One part closes the motor's rear and houses its driver; 1,500 a year, kept light. Datum: rear face, z = 0, positive toward the motor.

- Housing: rim at z 22.6, 98.8 mm spigot, six M2.5 threads on 95 mm, one on x.
- Rotor: 87 mm drum, rear face at z 11.6; an 11 mm encoder boss reaches z 10.1.
- Board: 60 mm round, but cut off at y 28, and at y 23 where x is above -0.4, to let in the power socket; z 5.7 to 7.3, four M2 screws on 40 mm from 45 degrees; its encoder chip must see the boss.
- Lid: 71.9 mm with a flat at y 29.3, z 0 to 1.6, four M2 screws on 66 mm at 45, 135, 225 and 325 degrees; a land on it reaches z 2.0 under the power socket.
- Sockets facing +y: USB, 8.94 mm wide at x -6, z 2.4 to 5.7; power, 14.6 mm at x 7.6, z 2.05 to 7.25. Plugging mustn't bend the board.
- Leads: five enter from -y through a 13 mm wide grommet centred at x -4.1, up to z 5.2.

Two rooms back to back, one for the rotor and one for the board, share a 1.4 mm floor. I turn the part from 6061-T6 at both ends, mill ears and driver bay, then tumble and anodise it.

The motor side is a drum of 90 mm with a 1 mm wall, 0.5 mm clear of the rotor. Its floor stays 0.6 mm from the disc, and a 14 mm hole lets the encoder boss face its chip. Six ears, 7 mm wide, replace a full flange to save weight; small lips on them centre the cover on the spigot.

The driver side steps in to 74 mm. Its 61 mm bore leaves a 6.5 mm wall, thick enough for the lid's threads. Four standoffs, 2.3 mm high, carry the board. A shelf level with them lies over the sockets, the power port fits its socket within 0.1 mm, and the lid's land backs that socket from below, so forces from the power plug that would bend the board go into metal. The USB socket has 0.8 mm of air toward the lid, and a plug levered that way bends the board: the lid needs a second land there, up to z 2.35, before it is made. The lead slot is open toward the lid, so soldered wires can be laid in.

The part in CadQuery (millimetres):

```python
"""Motor cover. The y values of board and sockets are seen from the board's lid side, so they are mirrored: -y there is +y here."""

import math
import cadquery as cq

OUTER_D = 100
HEIGHT = 42.6
BREAK = 0.3  # edge breaks and lead-ins
SLIP = 0.05  # play of a pilot
OUTPUT_BEARING = (45, 58, 7)  # 6809-ZZ/C4: bore, outside, width
PITCH = {2: 0.4, 2.5: 0.45, 3: 0.5, 4: 0.7}  # ISO 261 coarse threads
CLEARANCE = {2: 2.4, 2.5: 2.9, 3: 3.4}  # ISO 273 medium holes
BOSS_H = 9.5
LUG_H, SPIGOT_D, SPIGOT_H = 8, 98.8, 1
RIM_BORE = 88
RIM_H = LUG_H + SPIGOT_H
COVER_SCREWS = 6
COVER_PCD = 95
COVER_M = 2.5
BEARING_SEAT = BOSS_H - OUTPUT_BEARING[2]
FLANGE_T = 1.5
CARRIER_T = OUTPUT_BEARING[2] + FLANGE_T
COVER_D, COVER_FLOOR_T, COVER_EDGE = 90, 1.4, 0.8
EAR_W, EAR_T, EAR_LIP_H, EAR_ROOT_R, EAR_CORNER_R = 7, 2, 0.9, 2, 1
BAY_D, BAY_BORE, BAY_H, BAY_FLAT, BAY_FLAT_T, BAY_CORNER_R = 74, 61, 9.6, 29.3, 1, 4
SHELF_Y = 23.5
SENSE_HOLE_D = 14
STANDOFF_D, STANDOFF_H = 4.6, 2.3
LID_D, LID_T = 72, 1.6
LID_PCD = 66
LID_M = 2
LID_THREAD = 5
LID_DRILL = 6.2
LID_ANGLES = [45, 135, 225, 325]  # one screw stands out of step, so that the lid fits one way only
LEAD_SLOT_W, LEAD_SLOT_X, LEAD_SLOT_H = 13, -4.1, 5.2
USB_PLAY, POWER_PLAY = 0.25, 0.1
BOARD_T = 1.6
BOARD_STEP_Y = -23
BOARD_SCREWS = 4
BOARD_PCD = 40
BOARD_START = 45
BOARD_M = 2
USB_AT, USB = (-6, -25.5), (8.94, 7.3, 3.26)  # USB Type-C receptacle
POWER_AT = (7.6, -27.7)
POWER = (14.6, 9, 5.2)
Z_CARRIER = HEIGHT - CARRIER_T
Z_MOUNT = Z_CARRIER - BEARING_SEAT
Z_BOARD = BAY_H - STANDOFF_H
COVER_H = Z_MOUNT - RIM_H
PORTS = [  # from x, to x, height
    (USB_AT[0] - USB[0] / 2 - USB_PLAY, POWER_AT[0], Z_BOARD - BOARD_T + USB_PLAY),
    (POWER_AT[0] - POWER[0] / 2 - POWER_PLAY, POWER_AT[0] + POWER[0] / 2 + POWER_PLAY, Z_BOARD),
]


def polar(r, angle):
    return r * math.cos(math.radians(angle)), r * math.sin(math.radians(angle))


def half_section(*corners):
    """The outline of a turned piece, from its corners: (diameter, z) or (diameter, z, chamfer)."""
    points = []
    for i, (d, z, *size) in enumerate(corners):
        corner = cq.Vector(d / 2, z)
        if not size:
            points.append(corner)
            continue
        for other in (corners[i - 1], corners[(i + 1) % len(corners)]):
            along = (cq.Vector(other[0] / 2, other[1]) - corner).normalized()
            points.append(corner + along * size[0])
    return cq.Workplane("XZ").polyline([(p.x, p.y) for p in points]).close()


def corners_at(body, d):
    """The upright edges of a body that lie on a circle about the axis."""
    return body.edges("|Z").filter(
        lambda e: abs(math.hypot(e.Center().x, e.Center().y) - d / 2) < 1e-3 and abs(e.Center().y) > 1e-3
    )


def ear_outline(height):
    ears = (
        cq.Workplane("XY")
        .polarArray(OUTER_D / 2, 0, 360, COVER_SCREWS)
        .rect(2 * (OUTER_D - COVER_D), EAR_W)
        .extrude(height)
        .intersect(cq.Workplane("XY").circle(OUTER_D / 2).extrude(height))
        .union(cq.Workplane("XY").circle(COVER_D / 2).extrude(height))
    )
    ears = corners_at(ears, COVER_D).fillet(EAR_ROOT_R)
    return corners_at(ears, OUTER_D).fillet(EAR_CORNER_R)


def flatted(d, flat, corner_r, height):
    """A round body with a flat on the connectors' side."""
    beyond = cq.Workplane("XY").box(d, d, height, centered=(True, False, False)).translate((0, flat, 0))
    body = cq.Workplane("XY").circle(d / 2).extrude(height).cut(beyond)
    return corners_at(body, d).fillet(corner_r)


floor, lip = BAY_H + COVER_FLOOR_T, COVER_H + EAR_LIP_H
cover = (
    half_section(
        (LID_D, 0, BREAK), (BAY_D, 0, BREAK), (BAY_D, BAY_H), (COVER_D, BAY_H, COVER_EDGE), (COVER_D, COVER_H - EAR_T),
        (OUTER_D, COVER_H - EAR_T, BREAK), (OUTER_D, lip), (SPIGOT_D + SLIP, lip), (SPIGOT_D + SLIP, COVER_H),
        (RIM_BORE, COVER_H, BREAK), (RIM_BORE, floor), (SENSE_HOLE_D, floor), (SENSE_HOLE_D, LID_T), (LID_D, LID_T))
    .revolve(360, (0, 0), (0, 1))
    .intersect(ear_outline(lip))
    .cut(flatted(BAY_BORE, BAY_FLAT - BAY_FLAT_T, BAY_CORNER_R, Z_BOARD))
    .cut(flatted(BAY_BORE, SHELF_Y, BAY_CORNER_R, BAY_H))
    .cut(cq.Workplane("XY").box(BAY_D, BAY_D, BAY_H, centered=(True, False, False)).translate((0, BAY_FLAT, 0)))
)
for x0, x1, high in PORTS:
    cover = cover.cut(
        cq.Workplane("XY").box(x1 - x0, BAY_FLAT, high, centered=False).translate((x0, -BOARD_STEP_Y, 0))
    )
cover = cover.cut(
    cq.Workplane("XY")
    .box(LEAD_SLOT_W, BAY_D / 4, LEAD_SLOT_H, centered=(True, True, False))
    .translate((LEAD_SLOT_X, -BAY_D / 2, 0))
)

standoffs = cq.Workplane("XY", origin=(0, 0, Z_BOARD)).polarArray(BOARD_PCD / 2, BOARD_START, 360, BOARD_SCREWS)
cover = cover.union(standoffs.circle(STANDOFF_D / 2).extrude(STANDOFF_H, combine=False))
board_holes = cq.Workplane("XY", origin=(0, 0, Z_BOARD)).polarArray(BOARD_PCD / 2, BOARD_START, 360, BOARD_SCREWS)
cover = cover.cut(board_holes.circle(BOARD_M / 2).extrude(STANDOFF_H + COVER_FLOOR_T))

for d, depth in ((LID_M, LID_THREAD), (LID_M - PITCH[LID_M], LID_DRILL)):
    cover = cover.cut(
        cq.Workplane("XY", origin=(0, 0, LID_T))
        .pushPoints([polar(LID_PCD / 2, a) for a in LID_ANGLES])
        .circle(d / 2)
        .extrude(depth)
    )

cover = cover.cut(
    cq.Workplane("XY", origin=(0, 0, COVER_H))
    .polarArray(COVER_PCD / 2, 0, 360, COVER_SCREWS)
    .circle(CLEARANCE[COVER_M] / 2)
    .extrude(-EAR_T)
)

result = cover
```
